- Closes the top of a buoy's sealed electronics housing and carries its aerials and marker light.
- Datum: joint face, height 0; angles from +x; R is radius.
- Hull below: rim R122.5, mouth R96, O-ring from R100 to R104 standing 1 mm proud. Six M4 screws come from below at R111.5, from 0°, in steel bushes 7 across. Peg hole 4.8 at R111.5, 105°.
- Light's stem, central: M20 thread, key 30 across with flats at 24, gasket 42 across.
- Two whips, 13 thick, each in an O-ring 12 x 2.5, on SMA sockets with hexagon 11: R55, 191° and 223°.
- Positioning puck 44 x 36: R92, 32°. Its lead enters by an M8 gland at R57, under a hood of 20 bore.
- Vent M12: R52, 85°.
- Inside: reed switch 23 x 12 x 6 at 150°; lanyard and cable tie, M4, R86, 180° and 190°, height 16.
- Sun, rain, 1 m of water, knocks on the light.
- 80 a year.

The whips' wells have grooves inside for O-rings, and brackets stick out of the inner wall, which a mould could free only with moving cores. For 80 a year I sinter it from PA12 and paint it against sun and leaks.

A cone with a 3 mm skin sheds rain and leads up to a flat top at 78. Below, a flat land presses the O-ring, and a ring wall rises from it to the skin. It keeps the land flat and the water out, since both ribs are open below, beyond the hull's rim; nothing may pierce it. A lip with 0.5 play centres the cover and a tapered peg clocks it. The screw inserts have heads of 7.9, let in flush, so the hull's steel bushes bear on steel.

A knock on the light bends the top, so its stem sits in a hub 12 thick with six braces. Two flats in the hub's pocket stop it from turning. Each whip stands in a well 13.4 across, whose wall takes the side load off the socket. The puck gets a solid shelf, 38 wide, reaching R115.

The part in CadQuery (millimetres):

```python
"""Cover. z = 0 lies 68 below the joint face."""

import math
import cadquery as cq

FLUTES = range(0, 360, 30)
FLUTE_AT = 111.5
WASHER_M6 = 1.6
INSERTS = {3: (4, 6), 4: (5.6, 8.1), 5: (6.4, 9.5)}
INSERT_ROOM = 1.5  # a blind hole is so much deeper, for the melt
INSERT_HEAD_D, INSERT_HEAD = 7.9, 0.9  # the cover's six have a head
BAND_R = 122.5
JOINT = 68  # the face between hull and cover
WALL = 3
MOUTH_R = 96
LEAD_IN = 0.8
SEAL_BORE_R = 100
SEAL_CORD = 4
SEAL_R = SEAL_BORE_R + SEAL_CORD / 2
COVER_SCREWS = FLUTES[::2]
PEG_ANGLE, PEG_D = 105, 4  # clocks the cover
BRACKET_AT = 86
BRACKET_W = 12
BRACKET_H = 24
TOP = 146
TOP_R, SHOULDER_R, SHOULDER = 76, 82, 141
TOP_T = 3.5
BRACES, BRACE_T, HUB_R, HUB_T = range(57, 360, 60), 2.5, 19, 12  # under the top, for a knock on the beacon
LAND_R, LAND_T, LIP, LIP_PLAY = 107.5, 3, 4, 0.5  # the land presses the O-ring, and its lip centres the cover in the hull
SCREW_BOSS_D, SCREW_BOSS = 11, 25
RIBS, RIB_W, RIB_CHAMFER = (150, 270), 34, 5
RIB_FOOT_R, RIB_KNEE_R, RIB_KNEE, RIB_TOP_R = 146, 110, 136, 95
PADS, PAD_ARC, PAD_PROUD, PAD_TOP = (90, 210, 330), 18, 1.5, 122  # for labels
SHELF_ANGLE, SHELF_W, SHELF_R, SHELF_FOOT, SHELF_SUNK, SHELF_SWEEP = 32, 38, 115, 106, 2.5, 50
WHIP_AT, WHIP_ANGLES = 55, (191, 223)
WHIP_BOSS_D, WHIP_BOSS = 22, 3
WHIP_SUNK, WELL_D = 11, 13.4  # a whip's foot stands in a well, whose wall takes its side load
WHIP_GROOVE_D = 17
WHIP_GROOVE_W = 3.1
WHIP_GROOVE_LIP = 2.2
WELL_FLOOR = TOP + WHIP_BOSS - WHIP_SUNK - WASHER_M6
SOCKET_WALL, INNER_BOSS_D, POCKET_PLAY = 4, 20, 0.3  # hexagonal pockets keep sockets and nuts from turning
SMA_HOLE = 6.6
SMA_AF = 11
SMA_FLANGE = 2.5
SMA_Z = WELL_FLOOR - SOCKET_WALL
VENT_AT, VENT_ANGLE = 52, 85
VENT_HOLE = 12.4
HOOD_AT = 57
HOOD_R = 12.5
HOOD_WALL = 2.5
HOOD_PILOT = 1.5
HOOD_PLAY = 0.2
GLAND_HOLE = 8.4
GLAND_THREAD = 8
GLAND_RING = 1
GLAND_AF = 11
GLAND_NUT = 4
GLAND_Z = TOP + GLAND_RING - GLAND_THREAD  # it hangs inside, and its thread ends flush with the top
ANCHORS = (180, 190)  # the opened cover hangs on its lanyard, with the whips' side up, so that the whips' tips stay off the bench
COVER_ANCHOR = JOINT + 16
ANCHOR_ROOM = 4
STEM_HOLE = 20.5
KEY_D, KEY_AF, KEY_H, KEY_PLAY = 30, 24, 4, 0.4  # two flats in a pocket of the cover take the torque on the beacon


def polar(r, angle, z=0.0):
    return (r * math.cos(math.radians(angle)), r * math.sin(math.radians(angle)), z)


def around(r, angles, z=0.0):
    """Places on a circle, each with its x axis pointing outward."""
    return [cq.Location(polar(r, a, z), (0, 0, 1), a) for a in angles]


def placed(body, places):
    """Copies of a body, one at each place."""
    return cq.Workplane().newObject([body.val().moved(place) for place in places])


def turned(*points, arc=360):
    """A body of revolution about z, from its (radius, height) outline."""
    return cq.Workplane("XZ").polyline(points).close().revolve(arc, (0, 0), (0, 1))


def cylinder(d, length):
    """A cylinder from z = 0 up, or down with a negative length."""
    return cq.Workplane().circle(d / 2).extrude(length)


def tube(d, bore, length):
    return cq.Workplane().circle(d / 2).circle(bore / 2).extrude(length)


def cone_r(z):
    """The cover's outside radius at a height."""
    return BAND_R + (SHOULDER_R - BAND_R) * (z - JOINT) / (SHOULDER - JOINT)


def insert_hole(d, room=INSERT_ROOM):
    """The blind hole of an insert, whose mouth is down."""
    hole, length = INSERTS[d]
    return cylinder(hole, length + room)


def hex_pocket(across, depth):
    """The room for a hexagon, from z = 0 up, with a corner on +x."""
    corner_r = (across + POCKET_PLAY) / 2 / math.cos(math.radians(30))
    return cq.Workplane().polyline([polar(corner_r, a) for a in range(0, 360, 60)]).close().extrude(depth)


def bracket(root=MOUTH_R + WALL / 2):
    """A seat for a screw on the wall at that radius, on +x; z = 0 is its face."""
    nose = BRACKET_AT - BRACKET_W / 2
    return (
        cq.Workplane("XZ", origin=(0, BRACKET_W / 2, 0))
        .polyline([(nose, 0), (nose, -BRACKET_H / 2), (root, -BRACKET_H), (root, 0)])
        .close()
        .extrude(BRACKET_W)
    )


def rib(inset):
    """A rib along +x, or with an inset the room in it."""
    slope, top = (RIB_FOOT_R - RIB_KNEE_R) / (RIB_KNEE - JOINT), TOP - inset * TOP_T / WALL
    width = RIB_W - 2 * inset
    return (
        cq.Workplane("XZ", origin=(0, width / 2, 0))
        .polyline([
            (TOP_R - 10, JOINT),
            (RIB_FOOT_R - inset * math.hypot(1, slope), JOINT),
            (RIB_KNEE_R - 0.7 * inset, RIB_KNEE - 0.8 * inset),
            (RIB_TOP_R - 0.6 * inset, top),
            (TOP_R - 10, top),
        ])
        .close()
        .extrude(width)
        .edges()
        .filter(lambda e: abs(e.Center().y) > 1 and e.Center().z > JOINT + 1 and e.Center().x > TOP_R - 9)
        .chamfer(RIB_CHAMFER - 0.6 * inset)
    )


def shelf():
    """The puck's seat, along +x, which flows out of the cone."""
    foot = (cone_r(SHELF_FOOT) - SHELF_SUNK, SHELF_FOOT)
    return (
        cq.Workplane("XZ", origin=(0, SHELF_W / 2, 0))
        .moveTo(*foot)
        .lineTo(TOP_R - 10, SHELF_FOOT)
        .lineTo(TOP_R - 10, TOP)
        .lineTo(SHELF_R, TOP)
        .lineTo(SHELF_R, TOP - 2)
        .radiusArc(foot, -SHELF_SWEEP)
        .close()
        .extrude(SHELF_W)
    )


def cover_skin():
    """The cover's outside as one solid."""
    pad = turned(
        (BAND_R - 2, JOINT), (BAND_R + PAD_PROUD, JOINT), (cone_r(PAD_TOP) + PAD_PROUD, PAD_TOP), (cone_r(PAD_TOP) - 2, PAD_TOP),
        arc=PAD_ARC,
    )
    whip_boss = turned((0, 0), (WHIP_BOSS_D / 2 + 2, 0), (WHIP_BOSS_D / 2 - 1, WHIP_BOSS), (0, WHIP_BOSS))
    return (
        turned((0, JOINT), (BAND_R, JOINT), (SHOULDER_R, SHOULDER), (TOP_R, TOP), (0, TOP))
        .union(placed(pad, around(0, [a - PAD_ARC / 2 for a in PADS])))
        .union(placed(rib(0), around(0, RIBS)))
        .union(placed(shelf(), around(0, [SHELF_ANGLE])))
        .union(placed(whip_boss, around(WHIP_AT, WHIP_ANGLES, TOP)))
    )


def cover_room():
    """The hollow of the cover, round its seal wall, bosses, brackets and braces."""
    skin, ceiling = WALL * math.hypot(1, (BAND_R - SHOULDER_R) / (SHOULDER - JOINT)), TOP - TOP_T
    inner, outer, lip, land = SEAL_R - WALL / 2, SEAL_R + WALL / 2, MOUTH_R - LIP_PLAY - WALL, JOINT + LAND_T
    seal_wall = turned((lip, JOINT), (LAND_R, JOINT), (LAND_R, land), (outer, land + 4), (outer, TOP), (inner, TOP), (inner, land + 4), (lip, land))
    anchor = bracket(SEAL_R).rotate((0, 0, 0), (1, 0, 0), 180)
    brace = cq.Workplane().box(MOUTH_R, BRACE_T, HUB_T, centered=(False, True, False))
    inner_bosses = around(WHIP_AT, WHIP_ANGLES, SMA_Z - SMA_FLANGE) + around(HOOD_AT, [SHELF_ANGLE], GLAND_Z)
    return (
        turned((0, JOINT), (BAND_R - skin, JOINT), (cone_r(ceiling - 3) - skin, ceiling - 3), (TOP_R - 0.5, ceiling), (0, ceiling))
        .union(placed(rib(WALL), around(0, RIBS)))
        .cut(seal_wall)
        .cut(placed(cylinder(SCREW_BOSS_D, SCREW_BOSS), around(FLUTE_AT, [*COVER_SCREWS, PEG_ANGLE], JOINT)))
        .cut(placed(anchor, around(0, ANCHORS, COVER_ANCHOR)))
        .cut(cylinder(2 * HUB_R, HUB_T).translate((0, 0, TOP - HUB_T)))
        .cut(placed(brace, around(0, BRACES, TOP - HUB_T)))
        .cut(placed(cylinder(INNER_BOSS_D, 2 * HUB_T), inner_bosses))
    )


def stem_key(play, height):
    """The round with two flats that keeps the stem from turning, from z = 0 down."""
    flats = cq.Workplane().rect(KEY_AF + play, 2 * KEY_D).extrude(-height)
    return cylinder(KEY_D + play, -height).intersect(flats)


lip, pilot, mouth = MOUTH_R - LIP_PLAY, 2 * (HOOD_R - HOOD_WALL - HOOD_PLAY), TOP + WHIP_BOSS
cover = cover_skin().cut(cover_room())

# below the joint: lip and peg
peg = turned((0, -LIP), (PEG_D / 2 - 0.4, -LIP), (PEG_D / 2, 0), (0, 0))
cover = (
    cover
    .union(turned((lip - WALL, JOINT), (lip, JOINT), (lip, JOINT - LIP + 1), (lip - 1, JOINT - LIP), (lip - WALL, JOINT - LIP)))
    .union(placed(peg, around(FLUTE_AT, [PEG_ANGLE], JOINT)))
    .cut(placed(insert_hole(4), around(FLUTE_AT, COVER_SCREWS, JOINT)))
    .cut(placed(cylinder(INSERT_HEAD_D, INSERT_HEAD), around(FLUTE_AT, COVER_SCREWS, JOINT)))
    .cut(placed(insert_hole(4, room=ANCHOR_ROOM), around(BRACKET_AT, ANCHORS, COVER_ANCHOR)))
)

# seat of the beacon's stem
cover = (
    cover
    .cut(stem_key(KEY_PLAY, KEY_H + KEY_PLAY).translate((0, 0, TOP)))
    .cut(cylinder(STEM_HOLE, -HUB_T).translate((0, 0, TOP)))
)

# wells of the whips, each with a groove for its O-ring and a pocket for its socket
groove = mouth - WHIP_GROOVE_LIP
well = turned(
    (0, SMA_Z),
    (SMA_HOLE / 2, SMA_Z),
    (SMA_HOLE / 2, WELL_FLOOR),
    (WELL_D / 2, WELL_FLOOR),
    (WELL_D / 2, groove - WHIP_GROOVE_W),
    (WHIP_GROOVE_D / 2, groove - WHIP_GROOVE_W),
    (WHIP_GROOVE_D / 2, groove),
    (WELL_D / 2, groove),
    (WELL_D / 2, mouth - LEAD_IN),
    (WELL_D / 2 + LEAD_IN / 2, mouth),
    (0, mouth),
)
cover = (
    cover
    .cut(placed(well, around(WHIP_AT, WHIP_ANGLES)))
    .cut(placed(hex_pocket(SMA_AF, SMA_FLANGE), around(WHIP_AT, WHIP_ANGLES, SMA_Z - SMA_FLANGE)))
)

# the puck's lead: a pilot for the hood, and in it the pocket for the gland's nut
cover = (
    cover
    .union(placed(tube(pilot, pilot - WALL, HOOD_PILOT), around(HOOD_AT, [SHELF_ANGLE], TOP)))
    .cut(placed(cylinder(GLAND_HOLE, GLAND_Z - TOP), around(HOOD_AT, [SHELF_ANGLE], TOP)))
    .cut(placed(hex_pocket(GLAND_AF, GLAND_NUT), around(HOOD_AT, [SHELF_ANGLE], TOP - GLAND_NUT)))
    .cut(cylinder(VENT_HOLE, -TOP_T).translate(polar(VENT_AT, VENT_ANGLE, TOP)))
)

result = cover
```
